- The face to which a robot's gripper is bolted.
- Datum: tool face at 0; depths run back toward the wrist; mm.
- Tool side: pilot Ø60 h7 × 3, bore Ø12 H7 × 5, four M5 on Ø31.5 at 45°, and a Ø5 H7 pin hole, 6 deep, on the same circle at the bottom.
- Reducer output: face at depth 10, with a Ø11.98 spigot 5 long; eleven M3 threads, 7 deep, on Ø36, spaced 22.5° and 45° and leaving out the bottom.
- A fixed ring round the output: bore Ø57, front edge at depth 4.
- Peak torque 38 N m; tools are changed often.
- Coolant spray, IP67.
- 800 a year.

Tools come and go on this face, so its pilot and threads must resist wear and rust. I turn it from C45 and plate it with nickel; aluminium threads would suffer sooner from repeated tool changes.

It is 10 mm thick. One 12 mm bore runs right through: the rear half centres on the reducer's spigot and the front half receives the tool. Behind the 60 mm pilot the body drops to 56 mm, which turns inside the fixed ring with 0.5 mm to spare all round, and the pilot's back stays 0.5 mm in front of the ring.

Eleven M3 screws hold it by friction: at 3 kN each, 0.15 × 11 × 3 kN × 18 mm = 89 N m, against 38. Their heads sink 3.5 mm, below the tool face, and 6.5 mm of metal stays under them. The M5 threads go through, for the full 10 mm.

CAD program (build123d, mm):

```python
"""Tool flange. The origin is the wrist's centre, 80 mm behind the tool face; x points out toward the tool, and z up."""

import math
from collections import namedtuple
from functools import cache
from build123d import *

FLANGE_X = 80
DRAFT = 1.5  # degrees, on all sand castings


def front(x, y=0, z=0):
    """A face that looks forward; its own axes are y, z."""
    return Plane((x, y, z), (0, 1, 0), (1, 0, 0))


def behind(plane, by=0):
    """The face that looks the other way, so far behind this one; its second axis is reversed."""
    return Plane(plane.origin - plane.z_dir * by, plane.x_dir, -plane.z_dir)


def polar(d, angles, centre=(0, 0)):
    """Spots on a circle: at the given angles, or so many evenly spaced."""
    angles = [360 * k / angles for k in range(angles)] if isinstance(angles, int) else angles
    return [(centre[0] + d / 2 * math.cos(math.radians(a)), centre[1] + d / 2 * math.sin(math.radians(a))) for a in angles]


def tangents(arcs, inset=0):
    """The straight from each arc of an outline to the next, as its two ends."""
    runs = []
    for (u0, v0, r0), (u1, v1, r1) in zip(arcs, arcs[1:] + arcs[:1]):
        way = math.atan2(v1 - v0, u1 - u0) - math.acos((r0 - r1) / math.hypot(u1 - u0, v1 - v0))
        runs.append([(u + (r - inset) * math.cos(way), v + (r - inset) * math.sin(way)) for u, v, r in ((u0, v0, r0), (u1, v1, r1))])
    return runs


def outline(plane, arcs, inset=0):
    """The sketch of an outline of arcs and their tangents."""
    runs, edges = tangents(arcs, inset), []
    for (start, end), (after, _) in zip(runs, runs[1:] + runs[:1]):
        edges += [Edge.make_line(start, end), Edge.make_tangent_arc(end, Vector(end) - Vector(start), after)]
    return plane * Face(Wire(edges))


def polygon(plane, *points):
    return plane * Face(Wire.make_polygon(points))


def spin(profile, plane=Plane.XY, mode=Mode.ADD):
    """A profile of (diameter, height) points, revolved about the plane's normal."""
    section = polygon(Plane(plane.origin, plane.x_dir, -plane.y_dir), *[(d / 2, z) for d, z in profile])
    return revolve(section, Axis(plane.origin, plane.z_dir), mode=mode)


@cache
def drawn(arcs, height, edge, draft):
    with BuildPart() as part:
        extrude(outline(Plane.XY, list(arcs)), height, taper=draft)
        if edge:
            fillet(part.faces().sort_by(Axis.Z)[-1].edges(), edge)
    return part.part


def boss(plane, arcs, height, edge=0, draft=DRAFT, mode=Mode.ADD):
    """An outline raised from a plane with draft, its top edge rounded."""
    return add(plane * drawn(tuple(arcs), height, edge, draft), mode=mode)


def mirrored(arcs):
    """The same outline as seen from behind."""
    return [(u, -v, r) for u, v, r in arcs[::-1]]


PITCH = {3: 0.5, 4: 0.7, 5: 0.8, 6: 1, 8: 1.25, 10: 1.5, 12: 1.75}  # ISO 261 coarse
CLEAR = {3: 3.4, 4: 4.5, 5: 5.5, 6: 6.6, 8: 9, 10: 11, 12: 13.5, 16: 18}  # ISO 273 medium
LEAD_IN, POINT = 0.6, 140  # chamfer at the mouth of a fit; angle of the drills
Holes = namedtuple("Holes", "plane spots d depth kind blind head pitch", defaults=("drill", False, None, None))
Seat = namedtuple("Seat", "plane d depth raw fit above", defaults=(0, False, 0))
Groove = namedtuple("Groove", "plane inner outer depth")
Track = namedtuple("Track", "plane arcs width depth")  # a groove along an outline
Pocket = namedtuple("Pocket", "plane arcs depth above r", defaults=(0, 0))  # r: the radius between wall and floor


def taps(plane, spots, d, depth, blind=True, head=None, pitch=None):
    return Holes(plane, spots, d, depth, "tap", blind, head, pitch or PITCH[d])


def passes(plane, spots, screw, depth, head=None):
    return Holes(plane, spots, CLEAR[screw], depth, "drill", False, head)


def reams(plane, spots, d, depth, blind=True):
    return Holes(plane, spots, d, depth, "ream", blind)


def pilot(holes):
    """Diameter of the drill that goes first, and the depth of its shoulder."""
    if holes.kind == "tap":
        return round(holes.d - holes.pitch + 0.001, 1), holes.depth + 3 * holes.pitch * holes.blind
    if holes.kind in ("ream", "gauge"):
        return round(holes.d - 0.2, 1), holes.depth + holes.blind * (holes.kind == "ream")
    return holes.d, holes.depth


def cut(*features):
    """Cuts machined features into the part that is being built."""
    for f in features:
        if isinstance(f, Holes):
            d, deep = pilot(f)
            mouth = [(0, f.head[1]), f.head, (f.head[0], 0)] if f.head else [(0, 0)]
            foot = [(d, -f.depth)] * (d < f.d and f.blind) + [(d, -deep)] * (deep > f.depth) + [(0, -deep - f.blind * d / 2 / math.tan(math.radians(POINT / 2)))]
            bit = spin(mouth + [(f.d, 0), (f.d, -f.depth)] + foot, mode=Mode.PRIVATE)
            with Locations(f.plane), Locations(*f.spots):
                add(bit, mode=Mode.SUBTRACT)
        elif isinstance(f, Seat):
            mouth = [(0, 0), (f.d + 2 * LEAD_IN, 0), (f.d, -LEAD_IN)] if f.fit else [(0, f.above), (f.d, f.above)]
            spin(mouth + [(f.d, -f.depth), (0, -f.depth)], f.plane, Mode.SUBTRACT)
        elif isinstance(f, Groove):
            spin([(f.inner, 0), (f.outer, 0), (f.outer, -f.depth), (f.inner, -f.depth)], f.plane, Mode.SUBTRACT)
        elif isinstance(f, Track):
            extrude(outline(f.plane, f.arcs, -f.width / 2) - outline(f.plane, f.arcs, f.width / 2), f.depth, dir=-f.plane.z_dir, mode=Mode.SUBTRACT)
        elif isinstance(f, Pocket) and f.r:
            boss(behind(f.plane.offset(f.above)), mirrored(f.arcs), f.depth + f.above, f.r, 0, Mode.SUBTRACT)
        elif isinstance(f, Pocket):
            extrude(outline(f.plane.offset(-f.depth), f.arcs), f.depth + f.above, dir=f.plane.z_dir, mode=Mode.SUBTRACT)
        else:
            extrude(polygon(f.plane, (f.u0, f.v0), (f.u1, f.v0), (f.u1, f.v1), (f.u0, f.v1)), f.above, dir=f.plane.z_dir, mode=Mode.SUBTRACT)


DIAGONALS = [45, 135, 225, 315]
OUTPUT_6_X = 70
FLANGE_D, FLANGE_BORE, TOOL_PCD = 60, 12, 31.5
FLANGE_SPOTS = polar(36, [a + b for a in (0, 90, 180, 270) for b in (-22.5, 0, 22.5) if a + b != 270])
FLANGE = dict(screws=passes(front(FLANGE_X - 3.5), FLANGE_SPOTS, 3, 6.5, (6, 3.5)), tool=taps(front(FLANGE_X), polar(TOOL_PCD, DIAGONALS), 5, 10, False),
              pin=reams(front(FLANGE_X), polar(TOOL_PCD, [270]), 5, 6))


def turned(profile, plane=Plane.XY):
    outside, bore = profile
    return spin(outside + (bore[::-1] or [(0, outside[-1][1]), (0, outside[0][1])]), plane)


FLANGE_PROFILE = ([(55, OUTPUT_6_X), (56, OUTPUT_6_X + 0.5), (56, FLANGE_X - 3.5), (FLANGE_D - 0.02, FLANGE_X - 3.5), (FLANGE_D - 0.02, FLANGE_X - 0.5), (FLANGE_D - 1, FLANGE_X)],
                  [(FLANGE_BORE + 0.8, OUTPUT_6_X), (FLANGE_BORE, OUTPUT_6_X + 0.4), (FLANGE_BORE, FLANGE_X - 0.4), (FLANGE_BORE + 0.8, FLANGE_X)])

with BuildPart() as flange:
    turned(FLANGE_PROFILE, front(0))
    cut(*FLANGE.values())

result = flange.part
```
